Front half of a toy's gearbox; the lid closes it from behind.
- Datum: middle shaft's axis on the seam; x sideways, y up, z forward, mm.
- Three turning 2 mm steel shafts at (0, 0), (12.5, -0.4) and (-11.1, 5.7), ending at z = 24.75. Their wheels are 20.7 across, up to z = 20.
- Cam gear, 30.7 across, at (8, 17); its 9 mm journal runs at z = 21.4 to 23.5.
- Motor, 20.4 x 15.4, at (-23.3, 2.9), its face at z = 15.5. Its pinion's cap, 3.6 across, ends at z = 24.5.
- Upright 3 mm shaft on the seam at x = 0, held from y = -32.7 to -10.6; this half holds half of it. Above sits its 7 mm pinion, up to y = -6.8; a 6 mm clip lies at y = -29.6. Below hangs the cone that the toy spins on, down to y = -59.9.
- Lid: four spigots, 3.9 x 1, at (±7.4, -28), (27.8, -6.9) and (-16.5, 24.5).
- Body: two such spigots at (34.3, 16.5) and (-30, -11.3). A 2 x 8 tapping screw goes in from behind at each of the six spigots.
- A 3 mm lamp at (0, 13.5), seated at z = 27.2.
- Four 0.8 mm leads, from motor and lamp, run upward past (-4, 27.5) at z = 9 to 10.
- Peak cam torque 0.5 N m. Greased once, closed by hand. 300,000 a year.

Three shafts have to find their holes at once, out of the assembler's sight. So each bearing opens in a funnel 5.2 mm wide that narrows to a 2.15 mm bore, and the shafts guide themselves in as the halves close.

The half is injection moulded in nylon, because steel shafts and the cam gear's journal can run straight in it with grease; separate bushes would only add pieces. Walls are 1.5 mm. They follow the gears as round chambers, about half a millimetre clear of the teeth, which keeps the case small and stiff.

The upright shaft runs in two short lands at the ends of a hollow snout, not along its whole length. They lie about 19 mm apart. A side push at the cone's foot acts 28.5 mm below the lower land, which therefore bears 2.5 times the push, and the upper one 1.5 times. At a push of 10 N the lower land, 3 x 2.7 mm, carries 25 N, or about 3 N/mm², which nylon bears easily.

Sockets of 3.94 mm fit the lid's spigots and set the bores of both halves true. The mounting ears have 4.0 mm sockets, since they only place the box. The lamp sits in a cup on the front, open on one side for its leads.

CAD program (CadQuery, mm):

```python
"""Gearbox front. Funnels catch the three shafts as it closes, and the lid's spigots set the halves true to each other.

Here y is measured from the floor when the toy stands on its legs, 80.5 mm below the middle shaft's axis.
"""

from math import atan2, cos, degrees, hypot, radians, sin, sqrt, tan
import cadquery as cq

CASE_WALL = 1.5
RIB_DRAFT = 0.6
PLAY, LEAD_IN = 0.1, 0.3
PILOT_D = 1.6
CLEAR_D = 2.3
WIRE_PITCH = 0.85
CASE_CLIP = (-4, 108, 11)
SPIN_D = 3
SPIN_CLIP = (2.3, 6, 0.6)  # DIN 6799
MODULE = 0.5
LAST_MODULE = 0.8
PINION_Z = 10
WHEEL_Z = 40
LAST_Z = 10
CAM_GEAR_Z = 37
STAGE_CD, CAM_CD = MODULE * (PINION_Z + WHEEL_Z) / 2, LAST_MODULE * (LAST_Z + CAM_GEAR_Z) / 2
GEAR_W = 2.5
GEAR_STEP = 4.6
GEAR_GAP = 0.15
CROWN_FACE = 3.65
GEAR_H, GEAR_SEATS = GEAR_STEP + GEAR_GAP + GEAR_W, [CROWN_FACE - GEAR_GAP + layer * GEAR_STEP for layer in range(3)]
RUN_BORE = 2.15
SHAFT_COLLAR = (3, 0.8)
SHAFT_STUB = 4
GEAR_SHAFT_TOP = GEAR_SEATS[2] + GEAR_H + SHAFT_COLLAR[1] + SHAFT_STUB
CAM_AXIS = (8, 97.5)
CROWN_AXIS = (0, CAM_AXIS[1] - sqrt(CAM_CD**2 - CAM_AXIS[0] ** 2))
THIRD_ANGLE, FIRST_ANGLE, MOTOR_ANGLE = -2, 153, 193
THIRD_AXIS = (STAGE_CD * cos(radians(THIRD_ANGLE)), CROWN_AXIS[1] + STAGE_CD * sin(radians(THIRD_ANGLE)))
FIRST_AXIS = (STAGE_CD * cos(radians(FIRST_ANGLE)), CROWN_AXIS[1] + STAGE_CD * sin(radians(FIRST_ANGLE)))
MOTOR_AXIS = (FIRST_AXIS[0] + STAGE_CD * cos(radians(MOTOR_ANGLE)), FIRST_AXIS[1] + STAGE_CD * sin(radians(MOTOR_ANGLE)))
SPIN_PINION_FOOT, SPIN_PINION_W = CROWN_AXIS[1] - 10.6, 3.8
MOTOR_D = 20.4
MOTOR_FLATS = 15.4
MOTOR_FACE = 15.5
PINION_CAP_D = 3.6
CASE_FRONT, CAM_GEAR_ROOF, SNOUT_FOOT, SNOUT_HALF_W = 23, 5, 47.8, 5.5
CASE_SCREWS = [(7.4, 52.5), (-7.4, 52.5), (27.8, 73.6), (-16.5, 105)]
CASE_MOUNTS = [(34.3, 97), (-30, 69.2)]
EAR_T, EAR_D, DOWEL_D, DOWEL_H = 1.8, 6.4, 3.9, 1
FUNNEL_D = 5.2
CHEST_LAMP = (0, 94, 27.2)
CAM_HUB = 10.2
CAM_JOURNAL = 9


def outline(x0, x1, y0, y1, z, r=0):
    wire = cq.Wire.makePolygon([(x0, y0, z), (x1, y0, z), (x1, y1, z), (x0, y1, z)], close=True)
    return wire.fillet2D(r, wire.Vertices()) if r else wire


def brick(x0, x1, y0, y1, z0, z1, r=0, draft=RIB_DRAFT):
    """A block with its outline at z0, drafted toward z1; a negative draft widens it."""
    by = abs(z1 - z0) * tan(radians(draft))
    far = outline(x0 + by, x1 - by, y0 + by, y1 - by, z1, r and max(r - by, 0.3))
    return cq.Solid.makeLoft([outline(x0, x1, y0, y1, z0, r), far], True)


def placed(solid, at, angle):
    return solid.moved(cq.Location((at[0], at[1], 0), (0, 0, 1), angle))


def peg(at, d, z0, z1, draft=RIB_DRAFT):
    """A round pin of diameter d at z0 that narrows toward z1."""
    height = abs(z1 - z0)
    foot, way = cq.Vector(at[0], at[1], z0), cq.Vector(0, 0, 1 if z1 > z0 else -1)
    if not draft:
        return cq.Solid.makeCylinder(d / 2, height, foot, way)
    return cq.Solid.makeCone(d / 2, d / 2 - height * tan(radians(draft)), height, foot, way)


def post(at, d, tip, root):
    """A round post of diameter d at its tip that widens toward its root."""
    return peg(at, d, tip, root, -RIB_DRAFT)


def bore(at, d, mouth, end, lead_in=LEAD_IN, angle=30):
    """A plain hole with a lead-in at its mouth."""
    way = 1 if end > mouth else -1
    return peg(at, d, mouth, end, 0).fuse(peg(at, d, mouth + way * lead_in, mouth, -angle))


def bar(a, b, width, z0, z1):
    """A bar from a to b."""
    dx, dy = b[0] - a[0], b[1] - a[1]
    return placed(brick(0, hypot(dx, dy), -width / 2, width / 2, z0, z1), a, degrees(atan2(dy, dx)))


def wire_clip(at, angle, tip, root, deep, wide=1):
    """A rib with a slot in its tip. The slot grips leads that run at that angle, so many deep and wide."""
    way, gap = 1 if root > tip else -1, wide * WIRE_PITCH + 0.05
    rib = brick(-0.7, 0.7, -gap / 2 - 1.3, gap / 2 + 1.3, tip, root, 0, -RIB_DRAFT)
    slot = brick(-2, 2, -gap / 2, gap / 2, tip + way * (deep * WIRE_PITCH + 0.7), tip - way * 0.1, 0, -RIB_DRAFT)
    return placed(rib.cut(slot), at, angle)


def united(solids):
    return solids[0].fuse(*solids[1:]).clean()


def motor_pocket(at, grow, z0, z1):
    half = MOTOR_FLATS / 2 + grow
    return peg(at, MOTOR_D + 2 * grow, z0, z1).intersect(brick(at[0] - half, at[0] + half, at[1] - MOTOR_D, at[1] + MOTOR_D, z0, z1))


SNOUT_FLOOR = SNOUT_FOOT + 1.8 * CASE_WALL
CLIP_GROOVE = (SNOUT_FLOOR, SNOUT_FLOOR + PLAY + SPIN_CLIP[2])
GEAR_AXES = (FIRST_AXIS, CROWN_AXIS, THIRD_AXIS)


def case_body(depth):
    """Half the gearbox, that far under its skin: round chambers for the gears, the motor's pocket, and the spin shaft's snout."""
    wall, chamber = CASE_WALL - depth, MODULE * (WHEEL_Z + 2) + 0.9
    snout, pocket = 4, MOTOR_FACE + CASE_WALL
    drums = [(at, chamber, CASE_FRONT) for at in GEAR_AXES] + [(CAM_AXIS, LAST_MODULE * (CAM_GEAR_Z + 2) + 0.8, CAM_GEAR_ROOF)]
    drums += [(CAM_AXIS, CAM_HUB + 3, CASE_FRONT), (MOTOR_AXIS, 8, CASE_FRONT)]
    bridge = brick(-5 - wall, 14.6 + wall, 84 - wall, 95.6 + wall, 0, CASE_FRONT - depth, 0.5 + wall)
    return united([
        bridge,
        *[peg(at, d + 2 * wall, 0, z - depth) for at, d, z in drums],
        motor_pocket(MOTOR_AXIS, 0.2 + wall, 0, pocket - depth),
        brick(depth - SNOUT_HALF_W, SNOUT_HALF_W - depth, SNOUT_FOOT + 1.8 * depth, SPIN_PINION_FOOT - 1.6 * depth, 0, snout - depth),
    ])


def case_ears():
    """Flat ears for the screws, each tied to the nearest chamber."""
    ties = [(0, CASE_SCREWS[0][1]), (0, CASE_SCREWS[1][1]), THIRD_AXIS, CAM_AXIS, CAM_AXIS, MOTOR_AXIS]
    return [ear for at, to in zip(CASE_SCREWS + CASE_MOUNTS, ties) for ear in (peg(at, EAR_D, 0, EAR_T), bar(at, to, EAR_D - 0.8, 0, EAR_T))]


def spin_bearing():
    length = SPIN_PINION_FOOT + 1 - (SNOUT_FOOT - 1)
    return cq.Solid.makeCylinder((SPIN_D + 0.2) / 2, length, cq.Vector(0, SNOUT_FOOT - 1, 0), cq.Vector(0, 1, 0))


def pinion_room(z):
    return brick(-3.8, 3.8, SPIN_PINION_FOOT - 0.2, SPIN_PINION_FOOT + SPIN_PINION_W + 0.4, 0, z)


def clip_room(z):
    return brick(-SPIN_CLIP[1] / 2 - 0.3, SPIN_CLIP[1] / 2 + 0.3, SNOUT_FLOOR - 0.02, CLIP_GROOVE[1] + 0.6, 0, z)


def lamp_holder():
    """A cup for the chest lamp's flange, open on one side for its leads."""
    *place, seat = CHEST_LAMP
    return post(place, 5.8, seat + 1, CASE_FRONT - 0.5).cut(
        peg(place, 3.85, seat, seat + 1, 0),
        post(place, 3.1, CASE_FRONT, seat),
        brick(place[0] - 4, place[0], place[1] - 1.45, place[1] + 1.45, CASE_FRONT, seat + 2, 0, -RIB_DRAFT),
    )


mouth, inside = GEAR_SHAFT_TOP - SHAFT_STUB + 0.2, CASE_FRONT - CASE_WALL
result = (
    cq.Workplane(obj=united([case_body(0), *case_ears(), *[peg(at, EAR_D - 0.4, 0, 8.5) for at in CASE_SCREWS]]))
    .cut(united([case_body(CASE_WALL), spin_bearing(), pinion_room(3.8), clip_room(4.5)]))
    .union(united([boss for at in GEAR_AXES for boss in (post(at, FUNNEL_D + 1, mouth, inside + 0.5), post(at, 5, GEAR_SHAFT_TOP + 1.4, inside + 0.5))]))
    .union(united([lamp_holder(), wire_clip(CASE_CLIP[:2], 90, CASE_CLIP[2], CAM_GEAR_ROOF - 0.5, 2, 2)]))
    .cut(united([bore(at, RUN_BORE, mouth, GEAR_SHAFT_TOP + PLAY, (FUNNEL_D - RUN_BORE) / 2, 45) for at in GEAR_AXES]))
    .cut(united([bore(CAM_AXIS, CAM_JOURNAL + 0.2, inside, CASE_FRONT), bore(MOTOR_AXIS, PINION_CAP_D + 0.8, inside, CASE_FRONT)]))
    .cut(united([tool for at in CASE_SCREWS for tool in (bore(at, DOWEL_D + 0.04, 0, DOWEL_H + PLAY), peg(at, PILOT_D, 0, 7.2))]))
    .cut(united([tool for at in CASE_MOUNTS for tool in (bore(at, DOWEL_D + 0.1, EAR_T, EAR_T - DOWEL_H - 0.05), peg(at, CLEAR_D, 0, EAR_T, 0))]))
)
```
